Each end of a measuring bridge's two beams rests on a side frame through a flat foot, and this is that foot. The beam is a 70 mm wide steel tube whose closed end lies 28 mm beyond the foot's centre. Below is a ground steel seat, 9.5 mm thick, with two M10 threads 58 mm either side of the beam's centreline. A 6 mm dowel, 18 mm long, is 62 mm off that centreline and 19 mm along the beam from the threads' line; it fixes the beam once the bridge has been set parallel. The frame's top is 60 mm wide. The load is about 200 N, but the joint must come apart and return to the same place. Eight a year.

The bolts have to pass outside the beam, so the pad is wider than the tube: 152 mm against 70. At 58 mm from the centreline, an M10 hexagon head keeps about 14 mm to the beam's side, enough for the weld and a spanner. Along the beam the pad is 56 mm, which ends flush with the beam's closed end and stays within the 60 mm frame.

It is laser-cut from mild steel, welded under the beam and only then ground to 9.5 mm, because welding would pull a finished face out of flat. With the seat it makes 19 mm, which takes in the whole 18 mm dowel.

The bolt holes are 11.5 mm, so the beam can be shifted while it is being set. The dowel hole is reamed to 5.98 mm through pad and seat together afterwards, and the pin presses into the seat alone.

The pad's finished hole is 6.02 mm, because the joint must come apart. An m6 pin, 6.004 to 6.012 mm, is 0.024 to 0.032 mm too large to slide out of a 5.98 mm hole, and it lies wholly inside the joint with the frame's top closing the hole below, so a pad that gripped it would leave it to be neither gripped nor driven out. After the common reaming the beam is therefore lifted and the pad's hole alone is opened to 6.02 mm. The pin then stays pressed in the seat, and the pad slips over it with at most 0.016 mm of play.

CAD program (FreeCAD, mm):

```python
"""Bridge pad."""

import FreeCAD as App
import Part
from FreeCAD import Vector

CLEARANCE = {3: 3.4, 4: 4.5, 5: 5.5, 6: 6.6, 8: 9, 10: 11}  # ISO 273


def about(middle, size):
    return middle - size / 2, middle + size / 2


def size(span):
    return span[1] - span[0]


def grid(us, vs):
    return [(u, v) for u in us for v in vs]


def top(z, points):
    return [Vector(x, y, z) for x, y in points]


FACED_PLATE = 9.5  # feet, seats and pads are ground flat and level after welding
BRIDGE_PAD = (about(0, 56), about(0, 152), (0, FACED_PLATE))
BRIDGE_BOLTS = grid([0], about(0, 116))
BRIDGE_DOWEL, BRIDGE_DOWEL_SLIP = [(19, 62)], 6.02  # reamed to 5.98 through pad and seat when the ways have been set parallel, then opened in the pad alone


def block(xs, ys, zs):
    return Part.makeBox(size(xs), size(ys), size(zs), Vector(xs[0], ys[0], zs[0]))


def bored(shape, places, d, depth):
    return shape.cut([Part.makeCylinder(d / 2, depth, place, Vector(0, 0, -1)) for place in places])


pad = block(*BRIDGE_PAD)
pad = bored(pad, top(FACED_PLATE, BRIDGE_BOLTS), CLEARANCE[10] + 0.5, FACED_PLATE)
pad = bored(pad, top(FACED_PLATE, BRIDGE_DOWEL), BRIDGE_DOWEL_SLIP, FACED_PLATE)

result = pad
Part.show(result)
```
